- Roof of a racing quadcopter's electronics bay, and the seat of its battery.
- Datum: craft centre, x sideways, y to the tail.
- Stands on four M2.5 standoffs at (±16.5, ±36).
- Holds the top edges of two 1.5 mm side plates at x = ±19.5 (5 mm tabs at y = -28 and 25) and of a 2.5 mm bulkhead at y = 55 to 57.5 (14 mm tab).
- The pack is 32.5 mm wide and reaches from y = -19.5 to 60.5. A 14 x 1.4 mm strap holds it near y = 10, on a pad 60 mm long.
- A cable plug, 5 x 2.5 mm, must pass through near y = -25.
- Propellers of 99 mm turn about (±65, ±69) at this plate's own height.
- Landing load from the pack: 10 N down.
- Quantity: 1,000 a year. The video aerial is close by.

Because the propellers turn at this plate's height, they set its outline. Scallops of 52.6 mm radius about the motor axes leave 3.1 mm to the tips. Behind them a tail 22 mm wide runs between the rear discs to y = 60, to catch the bulkhead's tab.

The pack's 10 N across the 37.5 mm between the side plates gives at most 94 N mm. Over the pad's 60 mm length and 1.5 mm thickness that is about 4 MPa, so 1.5 mm is enough. Phenolic laminate doesn't screen the aerial, and routing makes all the openings together.

The strap slots are 17 x 2.2 mm at x = ±17.3. Their inner edges lie under the pack's sides, so the strap drops straight down, inside the side plates. The plug's slot is 9 x 4 mm. Side plate slots are 1.7 mm wide with round ends. Standoff screws get 2.7 mm holes.

The part in OpenSCAD (millimetres):

```openscad
// Top plate.

$fn = 96;

SIDES = [1, -1];
MOTOR_X = 65;
MOTOR_Y = 69;
PLATE_T = 1.5;
ARM_T = 2.5;
HALF_W = 22;
TOP_SCALLOP_R = 52.6;
TOP_FRONT = -40;
TOP_REAR = 46;
POST_X = 16.5;
POST_Y = 36;
FRAME_HOLE = 2.7;
TAB_L = 5;
TAB_PLAY = 0.2;
RELIEF_R = 0.6;  // the router's corner radius in the bulkhead's slot
SIDE_X = 19.5;
HIGH_TABS = [-28, 25];
STRAP_Y = 10;
STRAP_SLOT_X = 17.3;
STRAP_SLOT = [17, 2.2];
LEAD_SLOT_Y = -25;
LEAD_SLOT = [9, 4];  // passes the receiver's plug
BULKHEAD_Y = 55;
BULKHEAD_T = ARM_T;
BULKHEAD_TAB = 14;
TOP_TAIL_W = 22;  // the top plate reaches over the bulkhead, under the battery
TOP_TAIL_Y = 60;
MOTORS = [for (x = SIDES, y = SIDES) [x * MOTOR_X, y * MOTOR_Y]];
POSTS = [for (y = [-1, 1], x = SIDES) [x * POST_X, y * POST_Y]];

module holes(points, d) {
    for (p = points)
        translate(p) circle(d = d);
}

// Slot with round ends, size = [overall length, width], along x.
module slot(size) {
    hull()
        for (s = SIDES)
            translate([s * (size[0] - size[1]) / 2, 0]) circle(d = size[1]);
}

// Slots with round ends, for the tabs of two upright plates.
module tab_slots(x, ys) {
    w = PLATE_T + TAB_PLAY;
    for (s = SIDES, y = ys)
        translate([s * x, y]) rotate(90) slot([TAB_L + w, w]);
}

// A little longer than the tab, for the router's round corners.
module bulkhead_slot() {
    w = BULKHEAD_T + TAB_PLAY;
    l = BULKHEAD_TAB + RELIEF_R + TAB_PLAY;
    translate([0, BULKHEAD_Y + BULKHEAD_T / 2])
        offset(r = RELIEF_R)
            square([l - 2 * RELIEF_R, w - 2 * RELIEF_R], center = true);
}

module body() {
    offset(r = 1) offset(delta = -1)
        difference() {
            translate([-HALF_W, TOP_FRONT])
                square([2 * HALF_W, TOP_REAR - TOP_FRONT]);
            holes(MOTORS, 2 * TOP_SCALLOP_R, $fn = 360);
        }
}

module tail() {
    offset(r = 2) offset(delta = -2)
        translate([-TOP_TAIL_W / 2, 0])
            square([TOP_TAIL_W, TOP_TAIL_Y]);
}

module outline() {
    // rounds the inner corners between body and tail
    offset(r = -2) offset(delta = 2)
        union() {
            body();
            tail();
        }
}

linear_extrude(PLATE_T)
    difference() {
        outline();
        bulkhead_slot();
        holes(POSTS, FRAME_HOLE);
        tab_slots(SIDE_X, HIGH_TABS);
        for (s = SIDES)
            translate([s * STRAP_SLOT_X, STRAP_Y]) rotate(90) slot(STRAP_SLOT);
        translate([0, LEAD_SLOT_Y]) slot(LEAD_SLOT);
    }
```
